At a humanoid's knees and ankles, this piece joins the leg shell above to the servo below. Eight are needed a year. Datum: the joint's axis.

- Servo: a driven disc on one side and a free-running disc on the other, both 28 mm across, their outer faces 52 mm apart. Each has eight M2.5 threads on a 22 mm circle.
- Shell: a flat end 35 mm from the axis, with pilots for 2.9 mm tapping screws at ±18 mm along the axis and ±8 across it. A 7.8 mm spigot, 1.6 high, stands in the middle.
- The servo's case turns inside. Toward the shell it reaches 22 mm from the axis at the knee, which bends 90°. At the ankle, leaning 30°, it reaches 31.3 mm at a point 14 mm ahead of the axis.
- Torque: 10.4 N m at stall, all of it through the driven disc.
- Dry indoor use; the piece is visible and should be black.

A U of bent sheet reaches both discs and the shell in one piece. At eight a year, laser cutting and bending need no tooling, and 5052-H32 bends at a 2 mm inside radius.

The cheeks are 28 mm wide, like the discs, and stand 52.1 mm apart, so they slip over the servo and are drawn in by the screws. In the worst case one cheek carries all 10.4 N m. Across its widest slot, 16 mm, that gives about 51 MPa in 1.9 mm sheet, against a yield of 193.

Eight screws share 10.4 / 0.011 = 945 N at the driven disc, 118 N each. In the web, an 8 mm eye centres the frame on the shell's spigot, and four 3.4 mm holes take the tapping screws. The web also has the 22 mm circle of holes. The frame is anodised black.

CAD program (CadQuery, mm):

```python
"""Leg hinge frame, drawn upside down: the web's outer face lies on z = 0, and the joint's axis runs along x at z = 35."""

import cadquery as cq

CLEAR = {2.5: 2.8, 2.9: 3.4}
SHEET, BEND_R = 1.9, 2
FACE, CIRCLE, THREAD, REACH, BAND = 26, 22, 2.5, 35, 28
FRAME_SLIP = 0.05
WEB_HOLES = (18, 8)
FRAME_EYE = 8
CHEEK_SLOTS = [(11.5, 16, 5), (18.5, 8, 3)]  # height over the web, length, width

inner = FACE + FRAME_SLIP
outer = inner + SHEET

axis = cq.Workplane("YZ", origin=(0, 0, REACH))
web = cq.Workplane("XY")

cavity = (
    cq.Workplane("XY", origin=(0, 0, SHEET))
    .box(2 * inner, 2 * BAND, 2 * REACH, centered=(True, True, False))
    .edges("|Y and <Z")
    .fillet(BEND_R)
)

frame = (
    cq.Workplane("XY")
    .box(2 * outer, BAND, REACH, centered=(True, True, False))
    .edges("|Y and <Z")
    .fillet(BEND_R + SHEET)
    .union(axis.circle(BAND / 2).extrude(outer, both=True))
    .cut(cavity)
)

# The horn's screws and eye, through both cheeks
frame = (
    frame.copyWorkplane(axis)
    .polarArray(CIRCLE / 2, 45, 360, 8)
    .circle(CLEAR[THREAD] / 2)
    .cutThruAll()
    .copyWorkplane(axis)
    .circle(FRAME_EYE / 2)
    .cutThruAll()
)

for z, length, width in CHEEK_SLOTS:
    frame = (
        frame.copyWorkplane(cq.Workplane("YZ", origin=(0, 0, z)))
        .slot2D(length, width)
        .cutThruAll()
    )

# The web's eye and screws
frame = (
    frame.copyWorkplane(web)
    .circle(FRAME_EYE / 2)
    .cutThruAll()
    .copyWorkplane(web)
    .polarArray(CIRCLE / 2, 45, 360, 8)
    .circle(CLEAR[THREAD] / 2)
    .cutThruAll()
    .copyWorkplane(web)
    .rarray(2 * WEB_HOLES[0], 2 * WEB_HOLES[1], 2, 2)
    .circle(CLEAR[2.9] / 2)
    .cutThruAll()
)

result = frame
```
